Design the bracket that holds a suction cup's spring plunger on a swing arm. The arm is a plain round tube, 19.05 mm in diameter, without holes at this place, and the fitter must be able to slide and turn the bracket on it to set the cup.

Take the origin on the tube's axis at the bracket's middle, x towards the arm's tip, z up. The plunger's shoulder rests on a face at (34, -14, -44). Its axis points forwards and 20 degrees down. Behind the shoulder is an M12 x 1 thread, 22 long, with a thin nut 18 across flats and 6 thick.

The cup can pull with about 120 N along the plunger if a sheet sticks. Keep the bracket light, as it swings with the arm. Yearly need: 50.

The plunger sits low, to one side and at an angle, which would take several set-ups to mill. Sintered PA12 makes the shape in one piece, without a mould, and is light.

A sleeve 32 across and 28 long goes round the tube with a 19.25 bore. A 2 mm slit and an M4 screw 18 above the axis close it, so it clamps at any place and angle and needs no hole in the tube.

A web, 10 thick and 28 wide at the sleeve, leads down to an eye of 42 x 26 x 10 with a 12.4 hole, square to the plunger's axis. Shoulder and nut clamp the eye between them; the 22 mm thread leaves room for both.

The web's middle is 23 mm beside the plunger, so 120 N twist it with 2.8 N m. That is about 4 MPa in the web and 5 MPa in the eye, low enough for nylon under repeated load.

The part in build123d (millimetres):

```python
"""Right cup bracket."""

import math
from build123d import *

PX = (1, 0, 0)
PY = (0, 1, 0)
CLEAR = {2.5: 2.9, 3: 3.4, 4: 4.5, 5: 5.5, 6: 6.6, 8: 9, 10: 11}
TUBE_BORE = 19.25
BRACKET_L = 28
BRACKET_D = 32
BRACKET_SCREW_Z = 18
EYE_T = 10
STALK_AT = (34, 14, -44)
STALK_SLOPE = 20


def bore(points, way, d, depth):
    with Locations(*[Plane(p, z_dir=way) for p in points]):
        Cylinder(d / 2, depth, align=(Align.CENTER, Align.CENTER, Align.MAX), mode=Mode.SUBTRACT)


def boss(points, way, d, length):
    with Locations(*[Plane(p, z_dir=way) for p in points]):
        Cylinder(d / 2, length, align=(Align.CENTER, Align.CENTER, Align.MIN))


def block(x, y, z, mode=Mode.ADD):
    with Locations((min(x), min(y), min(z))):
        Box(abs(x[1] - x[0]), abs(y[1] - y[0]), abs(z[1] - z[0]), align=Align.MIN, mode=mode)


def span(size):
    return (-size / 2, size / 2)


def outline(corners, plane=Plane.XY):
    """A sketch through corners (u, v) or (u, v, radius)."""
    with BuildSketch() as sketch:
        Polygon(*[c[:2] for c in corners], align=None)
        for u, v, *radius in corners:
            if radius:
                fillet(sketch.vertices().sort_by_distance((u, v, 0))[0], radius[0])
    return plane * sketch.sketch


def stalk_plane(side):
    """Front face of the cup bracket's eye; its Z runs along the stalk."""
    x, y, z = STALK_AT
    slope = math.radians(STALK_SLOPE)
    return Plane((x, side * y, z), x_dir=PY, z_dir=(math.cos(slope), 0, -math.sin(slope)))


side = -1

half, r = BRACKET_L / 2, BRACKET_D / 2
with BuildPart() as bracket:
    boss([(-half, 0, 0)], PX, BRACKET_D, BRACKET_L)
    block(span(BRACKET_L), span(18), (0, BRACKET_SCREW_Z + 6))
    web = [(-half, 0), (-half, -64, 10), (26, -64, 3), (34, -40), (36, -32, 2), (half, -24, 8), (half, 0)]
    extrude(outline(web, Plane.XZ.offset(side * 4)), 10, dir=(0, -side, 0))
    with BuildSketch(stalk_plane(side)):
        with Locations((-side * 7, 0)):
            RectangleRounded(42, 26, 6)
        Circle(6.2, mode=Mode.SUBTRACT)
    extrude(amount=-EYE_T)
    bore([(half, 0, 0)], PX, TUBE_BORE, BRACKET_L)
    block(span(BRACKET_L), span(2), (0, r + 10), Mode.SUBTRACT)
    bore([(0, 9, BRACKET_SCREW_Z)], PY, CLEAR[4], 18)

result = bracket.part
```
